Design the cover for a hatch in the upright tail of a tracked robot, where the tracks throw mud and stones and the body must stay splash-tight. The tail is 370 mm wide and flat from 2.5 to 130 mm below its top corner; from that corner and mid-width, the hatch spans 26 to 108 mm and ±158, and blind M6 threads stand at 15 and 120 mm, each at ±56 and ±168, and at 67 mm, ±168. A foam gasket round the hatch is to be held at 1.6 mm, with stop washers at the screws, and 100 covers are needed a year.

All the fixing points lie in one plane, so a flat plate is enough: 360 x 125 mm, laser-cut from 2 mm S235 and powder-coated. Steel is about three times as stiff as aluminium of the same thickness. That helps here because the plate has no fold and must press the foam evenly over gaps of up to 112 mm between screws.

The plate runs from 5 to 130 mm below the corner, so it stays on the flat. It overlaps the hatch by 21 mm or more on every side, which gives the foam a broad land with the screws in it. The ten holes are 6.6 mm, with their centres at least 10 mm from the edge. Corners are rounded to 4 mm, and the outer edge is broken before coating, since powder is thin on a sharp edge.

The part in CadQuery (millimetres):

```python
"""Tail cover."""

import cadquery as cq

CLEAR = {3: 3.4, 4: 4.5, 5: 5.5, 6: 6.6, 8: 9, 10: 10.5}
COVER_T = 2
COVER_SCREW = 6
TAIL_W = 360
TAIL_COLUMNS = (-168, -56, 56, 168)
COVERED = (5, 130)
COVER_HOLES = [(s, y) for s in (15, 120) for y in TAIL_COLUMNS] + [(67, y) for y in TAIL_COLUMNS[::3]]

result = (
    cq.Workplane("XY")
    .center(sum(COVERED) / 2, 0)
    .rect(COVERED[1] - COVERED[0], TAIL_W)
    .extrude(COVER_T)
    .edges("|Z")
    .fillet(4)
    .cut(
        cq.Workplane("XY")
        .pushPoints(COVER_HOLES)
        .circle(CLEAR[COVER_SCREW] / 2)
        .extrude(COVER_T)
    )
)
```
